- Seals a lunch box lid on a steel tray, so that sauce stays in when the box lies on its side.
- Datum: the lid's edge, 223 x 158 mm, corners R49; insets inward, heights from the table, in mm.
- Channel in the lid: insets 5.7 to 9.2, roof at 62.5. The outer wall ends at 57.7, the inner at 60.
- Tray: flat face at 57.5, from inset 5.1 to 11.2.
- Latched, the lid stands 0.1 higher than these figures; a hand can press it 0.2 lower.
- The whole ring may push the lid up with 36 N at most, wet or dry, since fingers close it.
- Air must get in at about 2 kPa of vacuum as warm food cools.
- Pulled out by hand for washing at 70 °C; no glue. Touches food.
- Quantity: 200,000 a year.

A solid strip would push far harder than 36 N, so this ring seals with a lip that bends. It is compression moulded in platinum-cured silicone, 45 Shore A, parted on its grip ribs and away from the lip.

The free height is 6.4 mm. Latched, 5.1 mm is left between roof and tray, so the squeeze is 1.3 mm, or 20%. The lip slopes at 30 degrees, which lets it slide on dry steel, and tapers toward a 0.8 mm tip. It points inward, so liquid from inside presses it tighter. The estimated push is 18 N wet and 32 N dry, still to be tested.

The body is 3.3 mm wide in the 3.5 mm channel. A rib on each side stands 0.3 mm beyond the channel's wall and grips it without glue. In the middle of one long side, 30 mm of the lip are thinned to 0.6 mm. This stretch should lift first and let air in, at an estimated 1.5 kPa.

The part in FreeCAD (millimetres):

```python
"""Gasket. Built with its lip on z = 0. The lip points inward, so that the contents press it tighter."""

from math import radians, sin, tan

import FreeCAD as App
import Part
from FreeCAD import Vector

LENGTH, WIDTH, CORNER = 223, 158, 49
ROOT = 0.5
TRAY_TOP = 57.5
CHANNEL_INSET = 5.7
CHANNEL_WIDTH = 3.5
CHANNEL_TOP = 62.5
GASKET_BACK, GASKET_PLAY, SQUEEZE = 3, 0.1, 1.5
LIP_ROOT, LIP_TIP, LIP_REACH, LIP_SLOPE = 1.7, 0.7, 4.5, 30  # so flat a lip slides on dry steel too
GASKET_GRIP, GRIP_DEPTH = 0.3, 1.1  # a barbed rib on each side grips the channel
VENT_LENGTH, VENT_ROOT, VENT_LIP = 30, 1.1, 0.7  # a thin stretch of the lip lifts and lets air in as warm food cools
LIP_Z = TRAY_TOP - SQUEEZE
GASKET_HEIGHT = CHANNEL_TOP - LIP_Z
ORIGIN, UP = Vector(0, 0, 0), Vector(0, 0, 1)


def lean(height, angle):
    return height * tan(radians(angle))


def section_point(inset, height):
    return Vector(0, inset - WIDTH / 2, height)  # sections of the rings are drawn as (inset, height)


def rounded_face(corners):
    """Face in the section plane, from corners given as (inset, height, radius)."""
    points = [section_point(inset, height) for inset, height, radius in corners]
    bends = []
    for i, point in enumerate(points):
        radius = corners[i][2]
        if radius == 0:
            bends.append((point, None, point))
            continue
        before = (points[i - 1] - point).normalize()
        after = (points[(i + 1) % len(points)] - point).normalize()
        half = before.getAngle(after) / 2
        reach = radius / tan(half)
        middle = point + (before + after).normalize() * (radius / sin(half) - radius)
        bends.append((point + before * reach, middle, point + after * reach))
    edges = []
    for i, (start, middle, end) in enumerate(bends):
        edges.append(Part.LineSegment(bends[i - 1][2], start).toShape())
        if middle is not None:
            edges.append(Part.Arc(start, middle, end).toShape())
    return Part.Face(Part.Wire(edges))


outer, inner = CHANNEL_INSET + GASKET_PLAY, CHANNEL_INSET + CHANNEL_WIDTH - GASKET_PLAY
back, crest, grip = GASKET_HEIGHT - GASKET_BACK, GASKET_HEIGHT - GRIP_DEPTH, GASKET_PLAY + GASKET_GRIP
neck, vent, tip = outer + LIP_ROOT, outer + VENT_ROOT, outer + LIP_REACH

profile = rounded_face([
    (outer, GASKET_HEIGHT, ROOT), (outer - grip, crest, 0), (outer, crest - grip, 0),
    (outer, lean(LIP_REACH, LIP_SLOPE), 0),
    (tip, 0, 0.25), (tip + LIP_TIP / 2, LIP_TIP, 0.25), (neck, back, 0.2), (inner, back, 0),
    (inner, crest - grip, 0), (inner + grip, crest, 0), (inner, GASKET_HEIGHT, ROOT),
])

# half of the ring: front, corner, right side, corner
center = Vector(LENGTH / 2 - CORNER, CORNER - WIDTH / 2, 0)
profile.translate(Vector(center.x, 0, 0))
front = profile.extrude(Vector(-2 * center.x, 0, 0))
corner = profile.revolve(center, UP, 90)
side = profile.rotated(center, UP, 90).extrude(Vector(0, -2 * center.y, 0))
half_ring = [front, corner, side, corner.mirror(ORIGIN, Vector(0, 1, 0))]
other_half = [piece.rotated(ORIGIN, UP, 180) for piece in half_ring]
gasket = front.multiFuse(half_ring[1:] + other_half).removeSplitter()

# vent
vent_points = [
    section_point(vent, back),
    section_point(vent, VENT_LIP + lean(tip - vent, LIP_SLOPE)),
    section_point(tip + 1, VENT_LIP - lean(1, LIP_SLOPE)),
    section_point(tip + 1, back),
]
vent_face = Part.Face(Part.makePolygon(vent_points + vent_points[:1]))
vent_face.translate(Vector(-VENT_LENGTH / 2, 0, 0))
vent_cut = vent_face.extrude(Vector(VENT_LENGTH, 0, 0))

result = gasket.cut(vent_cut).removeSplitter()
Part.show(result)
```
